This pulley sits on the input shaft of a robot's elbow reducer, under a cover.
- Shaft: 14 mm, 20.5 mm long from its shoulder; 5 mm key, 14.5 mm long, standing 2 mm out.
- End fixing: M5 screw and a washer 42 mm across and 2.5 thick.
- Belt: GT profile, 5 mm pitch, 9 mm wide, middle 15.75 mm from the shoulder. The motor's pulley has 24 teeth and the ratio is 1:1.
- The motor's pulley leaves the belt's outer edge free, so both edges must be guided here.
- The belt is put on from the outer end, before the washer.
- The cover's inside is 31.8 mm from the shoulder.
- Peak torque 4 N m, reversing. One per arm, 300 arms a year.

Both belt edges must be held, yet two fixed flanges would keep the belt off. I turn one flange, 42 mm across, on the reducer's side and let the end washer be the other. With 24 teeth the tips are 37.1 mm across, so the washer stands about 2.5 mm above them.

The length is 21 mm, half a millimetre more than the shaft, so the screw clamps the pulley to the shoulder. With the washer and a low screw head it ends about 26 mm out, clear of the cover.

The keyway is 5.07 mm wide, so the pulley slides on by hand. If the clamp slips, the key sees 4 / 0.007 = 571 N on 14.5 × 2 mm, about 20 MPa, which 6061-T6 carries well. The 23 mm hub leaves 2.3 mm over the middle of the keyway, and 2.0 mm at its corners.

Turned, with milled teeth and a broached keyway, then anodised.

CAD program (build123d, mm):

```python
"""J3 pulley."""

import math
from collections import namedtuple
from build123d import *

STOCK = 2
LEAD = 0.5  # lead-in chamfer
PITCH = {3: 0.5, 4: 0.7, 5: 0.8, 6: 1, 8: 1.25, 12: 1.75}
CLEARANCE = {3: 3.4, 4: 4.5, 5: 5.5, 6: 6.6, 8: 9}
DRILL_POINT = 140
KEY_RISE = {3: 1.2, 5: 2, 6: 2.5}  # DIN 6885: how far the key stands out of the shaft
KEYWAY = {3: 3.06, 5: 5.07, 6: 6.07}  # DIN 6885 sliding fit, D10: a pulley goes on by hand, and its end screw clamps it to the shoulder without play
Belt = namedtuple("Belt", "pitch root depth crest flare line back width")
BELT_WIDE = Belt(5, 1.55, 1.95, 0.5, 0.08, 0.57, 1.7, 12)
BELT_MID = BELT_WIDE._replace(width=9)
Pulley = namedtuple("Pulley", "belt teeth bore hub length key tip washer")  # the end washer is thick enough to carry its screw's preload across the bore
PULLEY_60 = Pulley(BELT_MID, 24, 14, 23, 27, 5, 5, 2.5)
PULLEY_J3 = PULLEY_60._replace(length=21)
PULLEY_FLANGE, PULLEY_RIM, BELT_PLAY, PULLEY_SOCKET = 1.5, 2.5, 1.5, 4
WAY = {"+X": (1, 0, 0), "-X": (-1, 0, 0), "+Y": (0, 1, 0), "-Y": (0, -1, 0), "+Z": (0, 0, 1), "-Z": (0, 0, -1)}
Holes = namedtuple("Holes", "kind points out d depth lead", defaults=[0])


def unit(way):
    return Vector(WAY[way]) if isinstance(way, str) else Vector(way).normalized()


def across(axis, level):
    """The sketch plane across an axis; its u and v are the other two axes, in alphabetical order."""
    return {"X": Plane.YZ.offset(level), "Y": Plane.XZ.offset(-level), "Z": Plane.XY.offset(level)}[axis]


def facing(point, out, side=None):
    """The place whose z points the way out."""
    z = unit(out)
    return Location(Plane(point, x_dir=unit(side or ("+Y" if abs(z.X) > 0.9 else "+X")), z_dir=z))


def polar(r, angle, centre=(0, 0)):
    return centre[0] + r * math.cos(math.radians(angle)), centre[1] + r * math.sin(math.radians(angle))


def bolt_circle(diameter, count, start=0):
    return [polar(diameter / 2, start + 360 * k / count) for k in range(count)]


def on(place, points, z=0):
    """Points of a place's xy plane, in the frame that holds the place."""
    return [tuple((place * Pos(x, y, z)).position) for x, y in points]


def wrap(circles, inset=0):
    """The outline drawn round circles (u, v, r), anticlockwise; a negative radius bends it inward."""
    circles = [(u, v, r - inset) for u, v, r in circles]
    runs = []
    for (u0, v0, r0), (u1, v1, r1) in zip(circles, circles[1:] + circles[:1]):
        heading = math.atan2(v1 - v0, u1 - u0) + math.asin((r0 - r1) / math.hypot(u1 - u0, v1 - v0))
        right = Vector(math.sin(heading), -math.cos(heading))
        runs.append((Vector(u0, v0) + right * r0, Vector(u1, v1) + right * r1))
    edges = []
    for (a, b), (c, _) in zip(runs, runs[1:] + runs[:1]):
        edges.append(Edge.make_line(a, b))
        if (c - b).length > 1e-6:
            edges.append(Edge.make_tangent_arc(b, (b - a).normalized(), c))
    return Face(Wire(edges))


def rounded(corners, inset=0):
    """The polygon through corners (u, v, radius), anticlockwise."""
    circles = []
    for before, (u, v, r), after in zip(corners[-1:] + corners[:-1], corners, corners[1:] + corners[:1]):
        here = Vector(u, v)
        a, b = (here - Vector(before[:2])).normalized(), (Vector(after[:2]) - here).normalized()
        inward = Vector(-a.Y - b.Y, a.X + b.X) / (1 + a.dot(b))
        r = math.copysign(1, a.cross(b).Z) * r
        r = max(r - inset, 1) if r > 0 else r - inset if r else 0
        circles.append((*tuple(here + inward * (inset + r))[:2], r))
    return wrap(circles)


def oblong(u0, u1, v0, v1, r=0):
    return rounded([(u0, v0, r), (u1, v0, r), (u1, v1, r), (u0, v1, r)])


def prism(face, axis, a, b, draft=0):
    """A face drawn from level a to level b along an axis, narrowing by the draft."""
    solid = Solid.extrude_taper(face, Vector(0, 0, abs(b - a)), draft) if draft else Solid.extrude(face, Vector(0, 0, abs(b - a)))
    return across(axis, a) * (solid if (b > a) != (axis == "Y") else solid.mirror(Plane.XY))


def broken(profile):
    """A turned outline (r, z, chamfer) as plain points."""
    points = []
    for before, corner, after in zip(profile[-1:] + profile[:-1], profile, profile[1:] + profile[:1]):
        here = Vector(corner[:2])
        sides = (before, after) if corner[2:] else ()
        points += [tuple(here + (Vector(p[:2]) - here).normalized() * corner[2])[:2] for p in sides] or [corner]
    return points


def spun(profile):
    return Solid.revolve(Face(Wire.make_polygon([(r, 0, z) for r, z in broken(profile)])), 360, Axis.Z)


def turn(profile):
    """Revolves an outline (r, z, chamfer) about z."""
    with BuildSketch(Plane.XZ) as section:
        Polygon(*broken(profile), align=None)
    revolve(section.sketch, Axis.Z)


def cut(*solids):
    for solid in solids:
        add(solid, mode=Mode.SUBTRACT)


def pilot_size(holes):
    return round(holes.d - PITCH[holes.d], 2) if holes.kind.startswith("tap") else round(holes.d - 0.2, 1)


def pilot_depth(holes):
    return holes.depth + (2 * PITCH[holes.d] if holes.kind == "tap" else 1)


def hole_shapes(holes):
    r, depth, lead = holes.d / 2, holes.depth, holes.lead
    if holes.kind == "mark":
        start, end = map(Vector, holes.points)
        return [facing(start, holes.out, end - start) * prism(wrap([(0, 0, r), ((end - start).length, 0, r)]), "Z", -depth, STOCK)]
    outline = [(0, 0), (r + lead, 0), (r, -lead), (r, -depth)] if lead else [(0, 0), (r, 0), (r, -depth)]
    if holes.kind in ("tap", "ream"):
        small, deep = pilot_size(holes) / 2, pilot_depth(holes)
        outline += [(small, -depth), (small, -deep), (0, -deep - small / math.tan(math.radians(DRILL_POINT / 2)))]
    else:
        outline = [(0, 0), (r, 0), (0, -r)] if holes.kind == "sink" else outline + [(0, -depth)]
    tool = spun(outline)
    return [facing(point, holes.out) * tool for point in holes.points]


def drill(sets):
    for holes in sets:
        add(hole_shapes(holes), mode=Mode.SUBTRACT)


def clear(points, out, size, depth):
    return Holes("drill", points, out, CLEARANCE[size], depth)


def tip_radius(pulley):
    return round(pulley.teeth * pulley.belt.pitch / (2 * math.pi) - pulley.belt.line, 2)


def teeth_start(pulley):
    return pulley.length - pulley.belt.width - BELT_PLAY


def pulley_outline(pulley, reducer=None):
    r, start, bore = tip_radius(pulley), teeth_start(pulley), pulley.bore / 2
    inside = [(bore, PULLEY_SOCKET), (reducer.shaft / 2, PULLEY_SOCKET), (reducer.shaft / 2, 0, LEAD)] if reducer else [(bore, 0, 0.3)]
    return [(pulley.hub / 2, 0), (pulley.hub / 2, start - PULLEY_FLANGE), (r + PULLEY_RIM, start - PULLEY_FLANGE), (r + PULLEY_RIM, start), (r, start), (r, pulley.length), (bore, pulley.length, 0.3), *inside]


def shaft_end_holes(reducer):
    return bolt_circle((reducer.bore + reducer.shaft) / 2, 4, 45)


def pulley_holes(pulley, reducer):
    return [clear(on(Pos(0, 0, pulley.length), shaft_end_holes(reducer)), "+Z", 3, pulley.length - PULLEY_SOCKET)]


def keyway_top(shaft, key):
    return shaft / 2 + KEY_RISE[key] + 0.2


def tooth_gap(pulley):
    """A groove on +x: a round root, flared flanks, and a radius into each tip."""
    belt, tip = pulley.belt, tip_radius(pulley)
    angle = math.degrees(math.asin((belt.root + belt.crest + belt.flare) / (tip - belt.crest)))
    tips = [[(*polar(tip - belt.crest, side * angle), -belt.crest), (*polar(tip + 0.01, side * (angle + 0.5)), 0), (*polar(tip + belt.root, side * angle), 0)] for side in (-1, 1)]
    return wrap([(tip - belt.depth + belt.root, 0, belt.root), *tips[0], *tips[1][::-1]])


pulley = PULLEY_J3
reducer = None

with BuildPart() as wheel:
    turn(pulley_outline(pulley, reducer))
    with BuildSketch(across("Z", teeth_start(pulley))):
        with PolarLocations(0, pulley.teeth):
            add(tooth_gap(pulley))
    extrude(amount=pulley.length, mode=Mode.SUBTRACT)
    if reducer:
        drill(pulley_holes(pulley, reducer))
    else:
        cut(prism(oblong(0, keyway_top(pulley.bore, pulley.key), -KEYWAY[pulley.key] / 2, KEYWAY[pulley.key] / 2), "Z", 0, pulley.length))

result = wheel.part
```
